An animatronic face needs two white eyeballs that tilt on a fixed axle. Dimensions are from the ball's centre.

- Outside: a 40 mm ball, smooth where the audience sees it, to be drawn on with a pen.
- Axle: a steel sleeve, 6 mm in diameter and 38.6 long, runs sideways through the centre. Nuts 7 mm across flats close both its ends. The ball swings 25° each way on it, without lubricant.
- Drive: a link pulls on a 2 mm screw for plastics at the top of the ball. The screw clamps a 3 mm spacer that stands 19.5 above the centre, and enters the ball by 8 mm.
- If the drive stalls, the link pulls with up to 19 N, 21.5 above the centre.
- It should be light, since it starts and stops quickly.

Low mass asks for a hollow ball, while the axle and the screw each need solid material. Powder printing in white PA12 makes both in one piece, and the nylon runs dry on steel as printed.

The shell is 0.8 mm thick. Inside, a 12.5 mm boss at each side gives the sleeve 5 mm of bearing at a 6.3 mm bore. Half of 19 N on 5 x 6 mm is 0.3 MPa, so wear should be slow. The ball is cut flat at both sides to 38 mm, which leaves 0.6 mm of end play between the nuts. The pivot holes also let the loose powder out.

A flat at 19.5 mm gives the spacer a square seat. Below it a 5.5 mm boss, 8 deep, holds the screw in a 1.6 mm pilot hole. Boss and screw both end 11.5 mm above the centre, well clear of the sleeve.

The part in OpenSCAD (millimetres):

```openscad
// Eyeball. Tilts about x. The pivot holes let the powder out.

$fn = 96;
eps = 0.01;

BALL_D = 40;
BALL_WALL = 0.8;
BALL_FLATS = 38;
PIVOT_BOSS_D = 12.5;  // the nylon runs on the sleeve as printed
PIVOT_BOSS_L = 5;
PIVOT_BORE = 6.3;
CROWN_BOSS_D = 5.5;
CROWN_BOSS_L = 8;
LEAD_IN = 0.3;
CROWN_PILOT = 1.6;
CROWN_FLAT = 19.5;  // above the ball's centre

// Puts children on both flats, with z pointing outwards
module ends() {
    for (side = [-1, 1])
        rotate([0, side * 90, 0])
            translate([0, 0, BALL_FLATS / 2])
                children();
}

module room() {
    difference() {
        sphere(d = BALL_D - 2 * BALL_WALL);
        ends()
            translate([0, 0, -PIVOT_BOSS_L])
                cylinder(d = PIVOT_BOSS_D, h = 2 * PIVOT_BOSS_L);
        translate([0, 0, CROWN_FLAT - CROWN_BOSS_L])
            cylinder(d = CROWN_BOSS_D, h = CROWN_BOSS_L);
        translate([-BALL_D / 2, -BALL_D / 2, CROWN_FLAT - BALL_WALL - 0.2])
            cube(BALL_D);
    }
}

module pivot_hole() {
    translate([0, 0, -PIVOT_BOSS_L - 1])
        cylinder(d = PIVOT_BORE, h = PIVOT_BOSS_L + 1 + eps);
    translate([0, 0, -LEAD_IN])
        cylinder(r1 = PIVOT_BORE / 2, r2 = PIVOT_BORE / 2 + LEAD_IN + eps, h = LEAD_IN + eps);
}

module ball() {
    difference() {
        intersection() {
            sphere(d = BALL_D);
            translate([-BALL_FLATS / 2, -BALL_D, -BALL_D])
                cube([BALL_FLATS, 2 * BALL_D, BALL_D + CROWN_FLAT]);
        }
        room();
        ends() pivot_hole();
        translate([0, 0, CROWN_FLAT - CROWN_BOSS_L - 1])
            cylinder(d = CROWN_PILOT, h = CROWN_BOSS_L + 1 + eps);
    }
}

ball();
```
